Fourteen keys of a laboratory instrument are pressed through one opening in its panel. Design the part between finger and switches. Measure in mm from the centre of the top left switch: x right, y up, depth from the panel's face.

- Panel: 3 thick. The opening runs from x −11.4 to 46 and y −64.7 to 8.7. Its lower left corner is cut off from (−11.4, −56) to (12.3, −64.7).
- Behind the panel there is room from x −15 to 52 and y −69 to 12.5.
- Switch board: flat, 7.5 deep, screwed toward the panel against bosses that stop it at this depth.
- Switches: snap domes, 0.35 high with their tape, closing after 0.25. They stand at x 0, 17.3 and 34.6 in rows at y 0, −13.5, −27 and −40.5, and at (6.8, −53.5) and (29.3, −54.5).
- A key works at 2 to 3 N, within 0.6 of travel.
- Wet fingers, ethanol wiping, 5 to 40 °C.
- 1,500 a year.

One silicone mat carries all fourteen keys, so the panel has a single opening and no gaps between keys for liquid to enter. It is pressed in a mould from a charge of silicone, which stays soft enough to act as its own hinge.

A flange reaches 2.5 mm beyond the mat's outline. Its front stands 4.5 mm above the mat's foot, exactly the space between panel and board, so it can't get out and the mat needs no fastening of its own. But the bosses stop the board before it squeezes the mat, so past a plain flange liquid could creep through the 0.2 mm gap round the mat to the switches. A bead 1 mm wide and 0.4 mm high therefore runs all round the flange's front, at its edge, and the panel presses it back. The flange is only 1 mm thick, so it bends under the bead, with about 15 N in all. A flange that filled the space would need about 100 N, and the board, screwed only near its corners, would bow away instead.

Each key is a skin over a pocket. The skin is 1 mm thick round the edge, where it bends, and 1.7 mm under the finger. Ribs 1.8 to 3 mm wide between the pockets stand on the board, so pressing one key doesn't push its neighbour.

The switches lie deep, so a nub 6.25 mm long hangs under each key. It tapers from 5 mm to 2 mm and presses the dome's crown only. It ends 0.2 mm above the taped dome, which keeps the mat from preloading the switch. The key force is to be tested.

CAD program (build123d, mm):

```python
"""Left keypad. The top left switch is at x -118.3, y -34.5; z is 0 at the panel's face and rises toward the finger."""

from build123d import *

WALL = 3
KEYS_DEEP = 7.5
FLANGE = (2.5, 1)  # width and thickness; thin, so that it bends under the bead
BEAD = (1, 0.4)  # width and height, drawn free; the panel presses it back to seal
LEFT_PAD = [(-129.5, -26), (-129.5, -90.5), (-106, -99), (-72.5, -99), (-72.5, -26)]
LEFT_KEYS = [(-118.3 + 17.3 * i, -34.5 - 13.5 * j, 15.5, 11.5) for j in range(4) for i in range(3)] + [(-111.5, -88, 15, 9.5), (-89, -89, 24, 12.5)]
DOME_T = 0.05
DOME_RISE = 0.25
TAPE = (13, 5, 0.05)
KEY_PLAY = 0.2
NUB_Z = DOME_RISE + DOME_T + TAPE[2] + KEY_PLAY - KEYS_DEEP
NUB = [(1, NUB_Z), (2.3, NUB_Z + 0.8), (2.5, -0.7)]
SUB = Mode.SUBTRACT


def turned(profile):
    """A body of revolution from (r, z) points; a third number rounds that corner."""
    with BuildPart() as body:
        with BuildSketch(Plane.XZ) as section:
            Polygon(*[p[:2] for p in profile], align=None)
            for r, z, radius in [p for p in profile if len(p) == 3]:
                fillet(section.vertices().sort_by_distance((r, z))[0], radius)
        revolve(axis=Axis.Z)
    return body.part


def solid(profile):
    return turned([(0, profile[0][1]), *profile, (0, profile[-1][1])])


def pad(corners, r, grow=0):
    with BuildSketch() as shape:
        Polygon(*corners, align=None)
        fillet(shape.vertices(), r)
        if grow:
            offset(amount=grow)
    return shape.sketch


outline = LEFT_PAD
keys = LEFT_KEYS

with BuildPart() as mat:
    with BuildSketch(Plane.XY.offset(-WALL - FLANGE[1])):
        add(pad(outline, 4, FLANGE[0]))
    extrude(amount=FLANGE[1])
    with BuildSketch(Plane.XY.offset(-WALL)):  # the bead, along the flange's edge
        add(pad(outline, 4, FLANGE[0]))
        add(pad(outline, 4, FLANGE[0] - BEAD[0]), mode=SUB)
    extrude(amount=BEAD[1])
    with BuildSketch(Plane.XY.offset(-KEYS_DEEP)):
        add(pad(outline, 4))
    extrude(amount=KEYS_DEEP + 0.3)
    for z, amount, less, mode in ((-KEYS_DEEP, KEYS_DEEP - 0.7, 0, SUB), (0.3, 0.7, 0.8, Mode.ADD)):
        with BuildSketch(Plane.XY.offset(z)):
            for x, y, w, h in keys:
                with Locations((x, y)):
                    RectangleRounded(w - less, h - less, 1)
        extrude(amount=amount, mode=mode)
    with Locations([key[:2] for key in keys]):
        add(solid(NUB))

result = mat.part
```
